This link of a small robot rolls about its length and carries the wrist. Datum: x on the roll axis from the elbow, y left, z up; mm.

- Reducer: output face x = 96, pilot Ø54 × 2.5, twelve M3 on Ø40; flange Ø84 from x = 76. A Ø28 cable liner passes through. A steel ring, Ø46 × 3.5, lies under the heads of the twelve screws.
- Elbow: front face x = 66, with a Ø84 boss from there to the reducer's flange.
- Wrist: 82 wide, axis x = 270 along y; two Ø56 spigots, flanges Ø72 × 3 seated at y = ±51, six M3 on Ø64.
- Motor: 28 square, 72 long, along y at x = 150; plate seat y = 45.5, M3 at z = ±21. Belt to the wrist at y = 58.
- Covers: y = ±54, M3 at x = 106 and 205, z = ±37, and one at x = 302, z = 0, through the wrist's flange.
- Port plate: x = 168, radius 68; five M8 × 0.75 at z = 51, 15 apart; M3 at y = 0, z = 63 and at y = ±42, z = 47.5.
- Hose bracket: two M4 from above at x = 106, y = ±8, z = 57.
- Lid: Ø67 at x = 195, four M3 on Ø58.
- Lead clip, earth: M4 at x = 193, y = −51, z = ±13.
- Zero pins: Ø3 from above, through the collar at x = 71.5 for roll, and in the right prong at x = 270, y = −47.5 for bend.
- Load: 3 kg, 90 beyond the wrist; peaks 22 N m roll, 20 N m bend.
- Dry rooms; 400 yearly.

A hollow link with a fork, a hood and seats facing five ways suits a sand casting. I cast it lying flat in A356, which keeps the moving mass low, and mill the seats from five sides.

The wall on the reducer's output is 6 mm thick, and the floor below the motor and the hood's crown are 4 mm. The twelve output screws must be tightened from the front. Their heads reach out to Ø45.5 and the ring under them to Ø46, so the fork's root has a Ø48 opening, which the lid closes.

Each prong is 11.5 mm thick. A channel 42 mm wide leaves room for the belt on the left and the leads on the right, over a floor of about 5 mm. The flanks beside it stay solid, to keep the prong square to the wrist's spigots.

The motor enters from the left. Its plugs are reached through a 67 × 52 mm hole in the right side, under the cover.

The model, in CadQuery:

```python
"""Forearm. R stands for its roll and B for the wrist's bend; S, L and U are the robot's joints before it."""

import math
import cadquery as cq

FORE_L = 270
DRAFT = 1.2
STOCK = 2
LEAD_IN = 0.5
METRIC = {3: dict(pitch=0.5, clear=3.4), 4: dict(pitch=0.7, clear=4.5)}
X, Y, Z = cq.Vector(1, 0, 0), cq.Vector(0, 1, 0), cq.Vector(0, 0, 1)
WRIST = X * FORE_L
ELBOW_FRONT = 66
COLLAR_R, COLLAR_X, FORE_X, FORE_Y, FORE_Z, TIP_R = 48, ELBOW_FRONT + 1, 100, 54, 43, 39
FORK_X, FORK_Y, FORE_LUG_X, FORE_LUG_Z = 197, 42.5, 106, 57
HOOD_R, HOOD_X = 68, (124, 168)
PORTS, PORT_Z, PORT_SCREWS = [-30, -15, 0, 15, 30], 51, [(-42, 47.5), (0, 63), (42, 47.5)]
WRIST_PCD = 64
FORE_COVER_SCREWS = [(x, s * (FORE_Z - 6)) for x in (FORE_X + 6, 205) for s in (1, -1)]
SMALL = dict(ear=21)  # 30 W with brake: R, B; ear: where its plate's slots lie
UNIT_17 = dict(od=84, flange=7, pcd=74, out=20, out_d=54, out_pcd=40, out_count=12, out_screw=3)
OUTPUT_PILOT = 2.5
BELTS = {"B": dict(driven=20, driver=20, teeth=100)}  # HTD 3M
PITCH = 3


def pitch_r(teeth):
    return teeth * PITCH / (2 * math.pi)


def centres(driven, driver, teeth):
    """The distance between the pulleys at which the belt is taut."""
    step, free = pitch_r(driven) - pitch_r(driver), (teeth - (driven + driver) / 2) * PITCH
    return (free + math.sqrt(free ** 2 - 8 * step ** 2)) / 4


WALL = 5
THIN_WALL = 4
R_LINER = (28, 18.2, 16.5, 71)
R_SEAT = 76
R_BOSS_D = UNIT_17["od"]
R_WALL = 6
R_OUTPUT_X = R_SEAT + UNIT_17["out"]
LID_D = 67
LID_PCD = 58
LID_X = FORK_X - STOCK
PRONG_WAY, PRONG_PAD, PRONG_TAPS = 21, cq.Vector(193, -51, 0), (13, -13)  # half the channel for belt or leads; in the right one, clip and earth
WRIST_FLANGE_D = 72
WRIST_FLANGE_T = 3
WRIST_SPIGOT = 56
WRIST_FLANGE_Y = FORE_Y - WRIST_FLANGE_T
B_MOTOR_X = FORE_L - centres(**BELTS["B"])
B_MOTOR_Y = 45.5
ZERO_PIN = 3
R_ZERO_X = 71.5


def facing(way, at=(0, 0, 0)):
    """The plane through a point that looks that way."""
    return cq.Plane(cq.Vector(at), Y if abs(way.x) > 0.5 else X, way)


def rod(at, way, d, length):
    return cq.Workplane(facing(way, at)).circle(d / 2).extrude(length)


def block(x0, x1, y0, y1, z0, z1, r=0):
    box = cq.Workplane("XY").box(x1 - x0, y1 - y0, z1 - z0, centered=False).translate((x0, y0, z0))
    return box.edges().fillet(r) if r else box


def rounded(sketch, corners):
    """The sketch with its corners (u, v, radius) rounded."""
    for u, v, r in (c for c in corners if len(c) == 3):
        sketch = sketch.reset().vertices(cq.selectors.NearestToPointSelector((u, v, 0))).fillet(r)
    return sketch.reset()


def outline(corners):
    """A face through the corners (u, v), or (u, v, radius) where one is rounded."""
    return rounded(cq.Sketch().polygon([c[:2] for c in [*corners, corners[0]]]), corners)


def turned(profile, way=Z, at=(0, 0, 0)):
    """A body of revolution from the corners (radius, height) of its half section."""
    radial = facing(way).xDir
    plane = cq.Plane(cq.Vector(at), radial, radial.cross(way))
    return cq.Workplane(plane).placeSketch(outline(profile)).revolve(360, (0, 0), (0, 1))


def across(sketch, y0, y1):
    """A side view (x, z), drawn across the link from y0 to y1."""
    return cq.Workplane("XZ", origin=(0, y0, 0)).placeSketch(sketch).extrude(y0 - y1)


def mirrored(half):
    """The corners of an outline that is symmetric about its u axis, from those of one half."""
    return [*half, *[(c[0], -c[1], *c[2:]) for c in half[::-1]]]


def ring(way, at, pcd, count, start=0):
    """The points of a bolt circle."""
    turns = [math.radians(start + k * 360 / count) for k in range(count)]
    return [facing(way, at).toWorldCoords((pcd / 2 * math.cos(t), pcd / 2 * math.sin(t))) for t in turns]


DRILL_POINT = 140


def land(way, at, w, h, r=0, over=STOCK + 1):
    """What is milled off above a flat face; open all round if r is 0."""
    area = cq.Sketch().rect(w, h)
    if r:
        area = area.vertices().fillet(r).reset()
    return cq.Workplane(facing(way, at)).placeSketch(area).extrude(over)


def seat(way, at, d, depth, fit=False):
    """A bore from its mouth; a fit is finish-bored to IT7, with a lead-in."""
    r = d / 2
    mouth = [(r + LEAD_IN, 0), (r, -LEAD_IN)] if fit else [(r, 0)]
    return turned([(0, 0), *mouth, (r, -depth), (0, -depth)], way, at)


def holes(way, spots, d, depth, kind="drill", pitch=0):
    """Holes with their drill points; kind: drill, tap or ream."""
    drill, full = d, depth
    if kind == "tap":
        pitch = pitch or METRIC[d]["pitch"]
        drill, full = round(d - pitch + 0.01, 1), depth + 2 * pitch
    elif kind == "ream":
        drill, full = round(d - 0.2, 1), depth + 1
    point = drill / 2 / math.tan(math.radians(DRILL_POINT / 2))
    pilot = [(drill / 2, -depth), (drill / 2, -full)] if drill < d else []
    profile = [(0, 0), (d / 2, 0), (d / 2, -depth), *pilot, (0, -full - point)]
    return cq.Workplane("XY").newObject([turned(profile, way, spot).val() for spot in spots])


def zero_holes(way, spots, depth=4):
    return holes(way, spots, ZERO_PIN, depth, "ream")


def fore_side(inset=0):
    """Side view of the forearm and its covers: level to the fork, then tangent to the tip."""
    run = FORE_L - FORK_X
    fall = math.atan2(FORE_Z, run) - math.asin(TIP_R / math.hypot(run, FORE_Z))
    r, z = TIP_R - inset, FORE_Z - inset
    tip, knee = (FORE_L + r * math.sin(fall), r * math.cos(fall)), FORK_X - inset * math.tan(fall / 2)
    back = FORE_X + inset
    side = (
        cq.Workplane("XY")
        .moveTo(*tip)
        .lineTo(knee, z)
        .lineTo(back, z)
        .lineTo(back, -z)
        .lineTo(knee, -z)
        .lineTo(tip[0], -tip[1])
        .threePointArc((FORE_L + r, 0), tip)
        .wire()
        .val()
    )
    return rounded(cq.Sketch().face(side), mirrored([(knee, z, 300 - inset), (back, z, max(6 - inset, 3))]))


def hood(wall):
    """The arched hood over the forearm's root; with a wall, the room under it."""
    r, front = HOOD_R - wall, HOOD_X[1] + (STOCK if not wall else -8)
    arch = turned([(0, FORE_X + 3 + wall), (FORE_Z + 4 - wall, FORE_X + 3 + wall), (r, HOOD_X[0] + wall / 2, 8), (r, front), (0, front)], X)
    return arch.intersect(block(0, FORE_L, 4 * wall - FORE_Y, FORE_Y - 4 * wall, FORE_Z - 12, HOOD_R + 1))


def fork_rim(edge):
    """Whether an edge runs round the fork's opening, where its drafted walls meet the side view."""
    c = edge.Center()
    return c.x > FORK_X - 5 and abs(c.y) < FORK_Y + 3.5 and abs(c.z) > (30 if c.x < FORK_X + 13 else 1)


def forearm_body():
    y = FORE_Y + STOCK
    # a section in the parting plane, drawn to both sides with the pattern's draft
    section = outline(mirrored([(FORE_X - 5, -y - 9), (FORE_L + 60, -y - 9), (FORE_L + 60, -FORK_Y), (FORK_X, -FORK_Y, 7)]))
    upper = cq.Workplane("XY").placeSketch(section).extrude(60, taper=DRAFT)
    fork = upper.union(upper.mirror("XY"))
    body = across(fore_side(), -y, y).intersect(fork)
    body = body.edges().filter(fork_rim).fillet(2)
    collar = turned([(0, COLLAR_X - STOCK), (COLLAR_R, COLLAR_X - STOCK), (COLLAR_R, COLLAR_X + 16, 20), (FORE_Z - 0.5, FORE_X + 3), (0, FORE_X + 3)], X)
    return (
        body.union(collar)
        .union(hood(0))
        .union(block(FORE_X - 1, FORE_X + 16, -14, 14, FORE_Z - 8, FORE_LUG_Z, 3))
    )


def output_seat(way, at, unit, wall, centre, fit=False):
    """The pilot, centre hole and bolt ring for a hollow unit's output, whose face lies at that point."""
    return [seat(way, at + way * OUTPUT_PILOT, unit["out_d"], OUTPUT_PILOT, True), seat(way, at, centre, wall + STOCK + 0.5, fit),
            holes(way, ring(way, at, unit["out_pcd"], unit["out_count"]), METRIC[unit["out_screw"]]["clear"], wall + STOCK + 0.5)]


COLLAR_STEP = R_SEAT + UNIT_17["flange"] + 1
COLLAR_BORES = [(R_BOSS_D + 2, COLLAR_X, COLLAR_STEP), (UNIT_17["pcd"] + 7.5, COLLAR_STEP, R_OUTPUT_X - OUTPUT_PILOT)]  # round the R unit's flange, and its screws


def prong_room(s):
    """The room under the cover on one side."""
    floor, out = B_MOTOR_Y + STOCK, FORE_Y + 5
    room = across(fore_side(THIN_WALL), s * floor, s * out)
    for x, z in FORE_COVER_SCREWS:
        room = room.cut(rod((x, s * floor, z), Y * s, 9, 20))
    room = room.cut(rod(WRIST + Y * (s * floor), Y * s, 2 * TIP_R + 2, 20))
    for k in (1, -1):  # solid flanks keep the prong square to the wrist's spigots
        flank = outline([(FORK_X - 38, k * FORE_Z), (FORK_X - 16, k * PRONG_WAY, 10), (FORE_L, k * PRONG_WAY), (FORE_L, k * FORE_Z)])
        room = room.cut(across(flank, s * floor, s * out))
    return room.union(rod(WRIST + Y * (s * (FORK_Y - 1)), Y * s, WRIST_SPIGOT - 2 * STOCK, 17))


def forearm_room():
    out, back = FORE_Y + 5, R_OUTPUT_X + R_WALL + STOCK
    pad = block(-7, 7, -STOCK, 5, -PRONG_WAY - 1, PRONG_WAY + 1).translate(PRONG_PAD)
    room = (
        prong_room(1)
        .union(prong_room(-1))
        .cut(pad)
        .union(block(FORE_X + WALL, LID_X - 6, 6 - B_MOTOR_Y, B_MOTOR_Y - 6, THIN_WALL - FORE_Z, FORE_Z - THIN_WALL, 4))
        .union(hood(THIN_WALL))
        .union(rod(X * back, X, 70, 10))
        .union(rod(X * (LID_X - 10), X, LID_PCD - 10, 15))  # the driver reaches the R output's screws through this
        .union(block(B_MOTOR_X - 17, B_MOTOR_X + 17, 0, out, -15.5, 15.5))
        .union(across(outline(mirrored([(FORE_X + 10, 26, 8), (B_MOTOR_X + 27, 26, 8)])), -out, 0))  # hand hole for the plugs
    )
    for d, _, end in COLLAR_BORES:
        room = room.union(rod(X * (COLLAR_X - 5), X, d - 3, end - COLLAR_X + 3.5))
    return room


def prong_seat(way):
    at = WRIST + way * WRIST_FLANGE_Y
    return [land(way, X * ((FORE_X + FORE_L + TIP_R) / 2) + way * FORE_Y, FORE_L + TIP_R - FORE_X + 6, 2 * FORE_Z + 6),
            seat(way, WRIST + way * FORE_Y, WRIST_FLANGE_D + 0.6, WRIST_FLANGE_T), seat(way, at, WRIST_SPIGOT, 9.2, True),
            holes(way, [*ring(way, at, WRIST_PCD, 6, 30), at + X * (WRIST_PCD / 2)], 3, 9.5, "tap"),
            holes(way, [cq.Vector(x, 0, z) + way * FORE_Y for x, z in FORE_COVER_SCREWS], 3, 6.5, "tap")]


FOREARM_CUTS = [
    *prong_seat(Y),
    land(Y, (B_MOTOR_X, B_MOTOR_Y, 0), 38, 58, 6),
    holes(Y, [(B_MOTOR_X, B_MOTOR_Y, z) for z in (SMALL["ear"], -SMALL["ear"])], 3, 7.5, "tap"),
    *prong_seat(Y * -1),
    land(Y * -1, PRONG_PAD, 24, 2 * PRONG_WAY + 1, 5),
    holes(Y * -1, [PRONG_PAD + Z * z for z in PRONG_TAPS], 4, 9, "tap"),
    land(X * -1, X * COLLAR_X, 2 * COLLAR_R + 6, 2 * COLLAR_R + 6),
    *[seat(X * -1, X * start, d, end - start) for d, start, end in COLLAR_BORES],
    *output_seat(X * -1, X * R_OUTPUT_X, UNIT_17, R_WALL, R_LINER[0], True),
    land(Z, (HOOD_X[1] + 7, 0, FORE_Z), 14, 2 * FORE_Y + 16, 6.5, HOOD_R - FORE_Z + 1),
    zero_holes(Z, [(R_ZERO_X, 0, COLLAR_R)], 6),
    zero_holes(Z, [(FORE_L, -FORK_Y - 5, TIP_R)], 2.5),
    holes(Z, [(FORE_LUG_X, y, FORE_LUG_Z) for y in (8, -8)], 4, 8, "tap"),  # for the user's hose bracket
    seat(X, X * (FORK_X + 0.5), LID_D + 2, STOCK + 0.5),
    holes(X, ring(X, X * LID_X, LID_PCD, 4, 45), 3, 7.5, "tap"),
    holes(X, [(HOOD_X[1], y, PORT_Z) for y in PORTS], 8, 9.5, "tap", 0.75),
    holes(X, [(HOOD_X[1], y, z) for y, z in PORT_SCREWS], 3, 6, "tap"),
]
FOREARM_BACK_FACE = seat(X, X * (R_OUTPUT_X + R_WALL + STOCK), UNIT_17["out_pcd"] + 6.4, STOCK)  # under the steel ring that the R output's screws clamp

result = forearm_body().cut(forearm_room())
for feature in [*FOREARM_CUTS, FOREARM_BACK_FACE]:
    result = result.cut(feature)
```
